Dust and splashed disinfectant must stay out of a robot joint where its plastic cap meets the cast housing. The housing is a round barrel, 92 mm outside and 86 mm inside at the rim, cut off on a plane that slopes by 20°; the cap has a parallel seat that stops 1.6 mm from this rim, inside a skirt that stands 0.13 to 0.57 mm outside the barrel's line and ends 0.75 mm short of the rim, so splashes reach the seal's edge. Three M3 screws, tightened to only 0.4 N m, pull the cap against fixed stops. The cap comes off whenever a technician works on the joint, and 6,000 seals are needed a year.

The cap stops at a fixed gap, so the seal has to fill 1.6 mm whatever the screws do, and it has to do so gently, because three small screws hold a plastic cap. Soft closed-cell foam, such as EPDM, does that; an open-cell one would soak up the disinfectant and let it through. At 2.5 mm thick it is squeezed by just over a third, which leaves some spring for an uneven cast rim.

A round barrel cut at 20° has an oval rim, so the gasket is oval too: 91.8 mm across and 91.8 / cos 20° = 97.7 mm long. Its inner edge follows the inside of the wall, which gives a band about 3 mm wide. The outer edge stays 0.1 mm inside the barrel, clear of the skirt.

It has no steps or holes, so it is die-cut from flat sheet, and a torn one is cheap to replace.

CAD program (build123d, mm):

```python
"""Large cap gasket. Lies flat on the housing's slanted rim, so it is oval."""

from math import cos, radians
from build123d import *

SUNK_HEAD = {3: 5.6, 4: 7.5}  # DIN 965, six-lobe drive
SEAM_GAP = 0.4
BRIGHT_RIM = 1
RING_SEAT = 1
GASKET = 2.5
WALL = 3
FLANGE_WEB = 1.5
COIL_END = 3
TUBE_BEARING, TUBE_BEARING_FLANGE = (10, 15, 4), (16.5, 0.8)  # F6700
TUBE_FLOAT = 0.8  # each way: gear, housing, standoffs and board put the tube's end up to 0.6 off its level
PLATE_THICK = 6.2
PLATE_EAR = 3
STAR_THICK = 1.5
CLUTCH_WASHER = 0.5
LINING = 0.35
SPRING_HIGH = 1.5
NUT_HIGH = 2
NUT_BRIM = 1
RING_DISC = 1.6
READ_GAP = 1.3
BOARD = 1.6
LOWER_STANDOFF = 13
UPPER_STANDOFF = 8
TOP_STANDOFF = 5
COVER = 1.5


class Module:
    """One size of joint. Its origin is where barrel and port axes cross; z points to the cap and x to the port."""

    def __init__(s, **sizes):
        vars(s).update(sizes)
        s.neck, s.bore, s.mouth = s.r - RING_SEAT, s.r - 5, s.r - 2.5
        s.room, s.sleeve, s.disc = s.post + 3.5, s.motor + WALL, s.post + 3.2
        s.spigot, s.socket = s.ring + 1, s.ring + 2
        s.inset = s.ring - SUNK_HEAD[s.seam_screw] / 2 - 0.5  # as far from the port's face as the flat ring covers and the countersink has room
        s.riser, s.keyway = s.post + 1, s.inset + 2
        s.flat = s.post - 2.5  # leaves 6.5 or more between board and wall, for the power plug beside the motor's leads
        # levels along the barrel, from the output to the cap
        s.seam = -s.nose - SEAM_GAP - BRIGHT_RIM
        s.web = s.seam - FLANGE_WEB
        s.gear_z = -s.nose + s.flange
        s.race_z = s.gear_z + s.spline_width
        s.floor = s.gear_z + s.gear_length
        s.deck = s.floor + 5
        s.seal_z = s.floor + 1
        s.front_z = s.seal_z + s.seal_width + 0.5
        s.hub_z = s.front_z + s.bearing[2]
        s.stack_z = s.hub_z + 1 + COIL_END
        s.seat = s.stack_z + s.stack + COIL_END + 1
        s.rear_z = s.seat - 0.5
        s.brake_z = s.seat + PLATE_THICK + 0.5
        s.star_z = s.brake_z + CLUTCH_WASHER + LINING
        s.spring_z = s.star_z + STAR_THICK + LINING + CLUTCH_WASHER
        s.nut_z = s.spring_z + SPRING_HIGH + NUT_BRIM - NUT_HIGH
        s.board_z = s.seat + PLATE_EAR + LOWER_STANDOFF
        s.board_top = s.board_z + BOARD
        s.motor_ring_z = s.board_z - READ_GAP - RING_DISC
        s.output_ring_z = s.board_top + READ_GAP
        s.cover_z = s.board_top + UPPER_STANDOFF
        s.steady_z = s.cover_z - TUBE_BEARING_FLANGE[1]
        s.guard_z = s.steady_z + TUBE_BEARING[2] + TUBE_FLOAT
        s.cover_top = s.cover_z + COVER
        s.boss_z = s.cover_top + TOP_STANDOFF


LARGE = Module(
    name="Large", r=46, nose=56, ring=8.6, rim=32, slope=20, top=55, crown=3, corner=6, lip=4, cap_wall=2.2, tie=1.6, post=37, facet=False,
    seam_screw=4, seam_count=10, screw=3, cap_screws=(8, 8, 8),
    flange=4, gear=40, gear_length=26.5, spline=30, spline_width=7, teeth=21.6, race=32, bolts=(12, 16), gear_screw=25, flange_screw=20,
    motor=30, stator_bore=18, drum=11.5, stack=16, bearing=(20, 32, 7), seal=26, seal_width=4, ribs=(90, 150, 210, 270), plug_at=28.5, spring=(0.4, 2.4, 85),
    rated=39, peak=54, speed=180)
s = LARGE

stretch = 1 / cos(radians(s.slope))
with BuildPart() as gasket:
    with BuildSketch():
        Ellipse(s.r - 0.1, (s.r - 0.1) * stretch)
        Ellipse(s.r - WALL, (s.r - WALL) * stretch, mode=Mode.SUBTRACT)
    extrude(amount=GASKET)

result = gasket.part
```
